- A patient wears a small radio button in the palm of the healthy hand. This part holds it there.
- Palms are 70 to 90 mm wide, up to 215 mm round. One size must fit all, and the wearer closes it with the other, weak hand.
- The button housing is 33 mm wide, 64 mm long and 11.4 mm high with its button. It is glued on by its flat underside, lengthwise.
- A hook pad, 25 x 25 x 1 mm, is sewn on for closing.
- The closing fist presses on the housing with up to 50 N.
- For packing, it closes round the housing and fits a pocket of 115 x 45 x 22 mm.
- Skin contact, sweat, daily use. 20,000 a year.

Closing with a weak hand rules out buckles and exact positions. Loop-faced neoprene catches the hook pad anywhere along its length, and its 2 mm cushion the housing against the hand.

The die-cut blank is 250 x 39 mm. Less 25 mm for the hook pad, 225 mm go round the hand, enough for the largest palm. The width leaves 3 mm of cloth on each side of the housing. One end has R6 corners, the other R15.5.

For packing, both ends fold over the housing. The middle stays flat for 84 mm, so the 64 mm glue joint isn't bent. The first fold has an inner radius of 5.7 mm, half the housing's height. The second has 7.2 mm, because it also spans the first flap and the hook pad. The flaps overlap by 35 mm, which covers the pad. Folded, the strap measures 101 x 39 x 18.4 mm.

The model, in CadQuery:

```python
"""Mirror strap."""

import cadquery as cq

NEOPRENE = 2
PILE = 1
STRAP, STRAP_NEAR_FLAP, STRAP_FAR_FLAP = (39, 101), 62, 74
SENSOR = (33, 64, 10.2)
BUTTON_PROUD = 1.2

BUTTON_Z = SENSOR[2] + BUTTON_PROUD
NEAR_ROLL, FAR_ROLL = BUTTON_Z / 2, (BUTTON_Z + NEOPRENE + PILE) / 2  # inner radii

end = STRAP[1] / 2
near_y, near_z = -end + NEOPRENE + NEAR_ROLL, NEOPRENE + NEAR_ROLL  # centres of the rolls
far_y, far_z = end - NEOPRENE - FAR_ROLL, NEOPRENE + FAR_ROLL
near_flap_y = STRAP_NEAR_FLAP - end
far_flap_y = end - STRAP_FAR_FLAP

result = (
    cq.Workplane("YZ")
    # inside of the strap, from the near flap to the far flap
    .moveTo(near_flap_y, near_z + NEAR_ROLL)
    .lineTo(near_y, near_z + NEAR_ROLL)
    .threePointArc((near_y - NEAR_ROLL, near_z), (near_y, NEOPRENE))
    .lineTo(far_y, NEOPRENE)
    .threePointArc((far_y + FAR_ROLL, far_z), (far_y, far_z + FAR_ROLL))
    .lineTo(far_flap_y, far_z + FAR_ROLL)
    # and back along the outside
    .lineTo(far_flap_y, 2 * far_z)
    .lineTo(far_y, 2 * far_z)
    .threePointArc((end, far_z), (far_y, 0))
    .lineTo(near_y, 0)
    .threePointArc((-end, near_z), (near_y, 2 * near_z))
    .lineTo(near_flap_y, 2 * near_z)
    .close()
    .extrude(STRAP[0] / 2, both=True)
    # rounded flap corners
    .edges("|Z").edges(">Y").fillet(6)
    .edges("|Z").edges("<Y").fillet(STRAP[0] / 2 - 4)
)
```
